A roof fan draws warm air out of a cabinet through a round inlet. Its motor must hang over the inlet, with the impeller below it. Heights count from the roof's upper face, positions from the inlet's centre.

- The motor's flange faces up at 72 and has four M4 threads on a 41 square. Motor and impeller weigh 1.25 kg; rated torque is 0.11 N m at 2,500 rpm.
- The impeller is 190 across, stands from 5 to 52, and blows outward all round.
- Seat: a sheet floor at 1.5, with screw holes at x ±124, y ±20 for 5.5 tapping screws.
- Room: walls 287 apart in both directions, and a hood's ceiling at 111.
- The fan must come out upward for exchange.
- Warm, filtered air; some spray. 200 a year.

The motor hangs from above, so the support has to span the impeller and still let the air out sideways. A strip folded to a bridge does that with four bends. Its legs stand 212 apart inside, 11 clear of the impeller on each side. At 70 wide, the two legs cover about a fifth of the outlet's circumference.

The material is 2 mm galvanised sheet, laser-cut and folded, with no coating to pay for. The weight is 12.3 N at the middle of a 216 span: 12.3 x 216 / 4 = 660 N mm on a section modulus of 47 mm³, or 14 MPa.

Four 4.5 holes take the motor's screws from above. The feet reach out to 276 overall, and their 6.5 holes lie outside the legs. Every screw is thus driven from the top, and bridge, motor and impeller lift out as one unit.

The part in FreeCAD (millimetres):

```python
"""Fan bridge."""

import FreeCAD as App
import Part
from FreeCAD import Vector

SHEET = 1.5  # the sheet floor under the feet
CLEAR = 6.5
BRIDGE_SPAN, BRIDGE_L, BRIDGE_W, BRIDGE_H, BRIDGE_T = 216, 276, 70, 72, 2
BRIDGE_SCREWS = [(x, y) for x in (-124, 124) for y in (-20, 20)]
MOTOR_SCREWS = 41


def span(size, middle=0):
    return middle - size / 2, middle + size / 2


def grid(us, vs):
    return [(u, v) for u in us for v in vs]


def holes(shape, z, points, d, depth):
    return shape.cut([Part.makeCylinder(d / 2, depth, Vector(x, y, z)) for x, y in points])


def bend(shape, points, r):
    """Round the edges along y that pass through these points in x and z."""
    edges = [e for e in shape.Edges
             if any(e.CenterOfMass.distanceToPoint(Vector(x, 0, z)) < 0.01 for x, z in points)]
    return shape.makeFillet(r, edges)


MOTOR_HOLES = grid(span(MOTOR_SCREWS), span(MOTOR_SCREWS))

end = BRIDGE_L / 2
outer = BRIDGE_SPAN / 2
inner = outer - BRIDGE_T
foot = SHEET + BRIDGE_T
top = BRIDGE_H + BRIDGE_T

# Section in x and z, with sharp corners
section = [
    (-end, SHEET), (-end, foot), (-outer, foot), (-outer, top),
    (outer, top), (outer, foot), (end, foot), (end, SHEET),
    (inner, SHEET), (inner, BRIDGE_H), (-inner, BRIDGE_H), (-inner, SHEET),
]
points = [Vector(x, -BRIDGE_W / 2, z) for x, z in section]
bridge = Part.Face(Part.makePolygon(points + points[:1])).extrude(Vector(0, BRIDGE_W, 0))

# Bends, with an inside radius of one thickness
bridge = bend(bridge, grid((-outer, outer), (foot,)) + grid((-inner, inner), (BRIDGE_H,)), BRIDGE_T)
bridge = bend(bridge, grid((-inner, inner), (SHEET,)) + grid((-outer, outer), (top,)), 2 * BRIDGE_T)

bridge = holes(bridge, SHEET, BRIDGE_SCREWS, CLEAR, BRIDGE_T)
bridge = holes(bridge, BRIDGE_H, MOTOR_HOLES, 4.5, BRIDGE_T)

result = bridge
Part.show(result)
```
